We need a lid over a table drive, to keep adhesive drips off belt and rails. The table's carriage runs beneath it and reaches round both its long edges, so it can be held only at its ends, 502 mm apart.

Heights count from the deck, widths from the drive's middle. Under the lid the carriage's top passes at 25 mm, and near the ends fixed parts reach 25.5. Buffer posts reach out to 53 sideways. The carriage's arms pass below the edges, up to 11 mm high, then rise outside at ±63. The table's underside is at 33. Upright end brackets offer two 3.4 mm holes each, at ±57, 22 high.

Someone will press on it: allow 50 N in the middle without touching the carriage. Two a machine, 600 a year.

Held only at its ends, the lid needs depth at its edges. I make it a 6063 extrusion, 124 wide, with a 2 mm top and 15 mm skirts, and anodise it. Flat sheet of the same thickness would sag into the carriage.

The top lies between 26 and 28 mm, so the carriage has 1 mm below and the table 5 above. The skirts end at 13, 2 mm over the arms, and leave 1 mm to the uprights outside.

In each corner the section thickens inward to 53.5 mm, just past the buffer posts. That gives metal for M3 threads in the sawn ends, 8 deep, and stiffens the edges. With 50 N in the middle the lid sags 50 × 502³ / (48 × 69 000 × 4560) = 0.4 mm over its length, and the thin top about 0.2 more across its width. Together that stays within the 1 mm.

The model, in CadQuery:

```python
"""Y cover."""

import cadquery as cq

PITCH = {3: 0.5, 4: 0.7, 5: 0.8, 6: 1.0, 8: 1.25}  # ISO 261 coarse
COVER_IN = 26
COVER_T = 2
Y_COVER_W, Y_COVER_L = 124, 502
Y_SKIRT, Y_COVER_SCREW = 15, (57, 22)


def both_sides(half):
    return [*half, *[(-c[0], *c[1:]) for c in reversed(half)]]


half, top = Y_COVER_W / 2, COVER_IN + COVER_T
v, w = Y_COVER_SCREW

# section corners (y, z, radius)
corners = both_sides([
    (half, top, 1),
    (half, top - Y_SKIRT, 0.5),
    (half - COVER_T, top - Y_SKIRT, 0.5),
    (half - COVER_T, w - 3.5, 0.5),
    (v - 3.5, w - 3.5, 3),
    (v - 3.5, COVER_IN, 0.5),
])

cover = (
    cq.Workplane("YZ")
    .polyline([c[:2] for c in corners])
    .close()
    .extrude(Y_COVER_L / 2, both=True)
)
for y, z, radius in corners:
    cover = cover.edges(cq.selectors.NearestToPointSelector((0, y, z))).fillet(radius)

# M3 tapped holes, 8 deep, in both ends
m, depth = 3, 8
for end in (-1, 1):
    for d, deep in [(m, depth), (m - PITCH[m], depth + 2 * PITCH[m])]:
        drill = (
            cq.Workplane("YZ", origin=(end * Y_COVER_L / 2, 0, 0))
            .pushPoints([(-v, w), (v, w)])
            .circle(d / 2)
            .extrude(-end * deep)
        )
        cover = cover.cut(drill)

result = cover
```
